A hand lever lowers a turntable's stylus through a small lift. This piece moves up and down in it, and must sink slowly however fast the lever is moved.

Heights are from the piece's lower face when raised, in mm.

- A stainless cam below pushes it up 1.6 and then leaves it free to sink.
- Housing bore: 8.5, reamed, open to 10 above.
- A spring, 8.2 outside and 7 inside, presses it down with 2.3 to 3.5 N. It fills the space from 6 to 12.3.
- Cap with a 5 bore from 12.3 to 13.6.
- A clamp collar, bored 5, grips it above. Its set screw stands at 22, and can be set 1.3 higher or lower.
- Descent: about 2 s.
- Arm load: about 0.15 N.
- Needed: 400 a year, for indoor use.

A slow descent without valves calls for stiff grease sheared in a narrow gap. The piece is a head and rod in brass C360, which runs well on a stainless cam. Both diameters are turned in one chucking, so they run true in housing and cap.

The head is 8.47 mm across and 6 mm long, with a 0.015 mm gap all round. With silicone grease of 500,000 cSt, about 490 Pa·s, sinking 1.6 mm in 2 s takes 490 × 125 mm² × 0.8 mm/s / 0.015 mm = 3.3 N. That is within the spring's range; the time is still to be tested. A groove 1 mm wide and 0.5 mm deep stores grease.

The head's top face seats the spring. The 4.97 mm rod has 0.03 mm of play in the cap and ends at 25.5 mm, so the collar's set screw meets it at every setting.

The model, in FreeCAD:

```python
"""Piston."""

import FreeCAD as App
import Part
from FreeCAD import Vector

PISTON_D, PISTON_H, PISTON_L, ROD_D = 8.47, 6, 25.5, 4.97


def make_ring(outside, bore, thickness):
    return Part.makeCylinder(outside / 2, thickness).cut(Part.makeCylinder(bore / 2, thickness))


piston = Part.makeCylinder(PISTON_D / 2, PISTON_H)
rod = Part.makeCylinder(ROD_D / 2, PISTON_L - PISTON_H, Vector(0, 0, PISTON_H))
piston = piston.fuse(rod).removeSplitter()

end_edges = [
    e for e in piston.Edges
    if abs(e.CenterOfMass.z) < 1e-4 or abs(e.CenterOfMass.z - PISTON_L) < 1e-4
]
piston = piston.makeChamfer(0.3, end_edges)

groove = make_ring(PISTON_D, PISTON_D - 1, 1).translated(Vector(0, 0, 2.5))
piston = piston.cut(groove)  # stores 500,000 cSt grease, for a descent of 2 s

result = piston
Part.show(result)
```
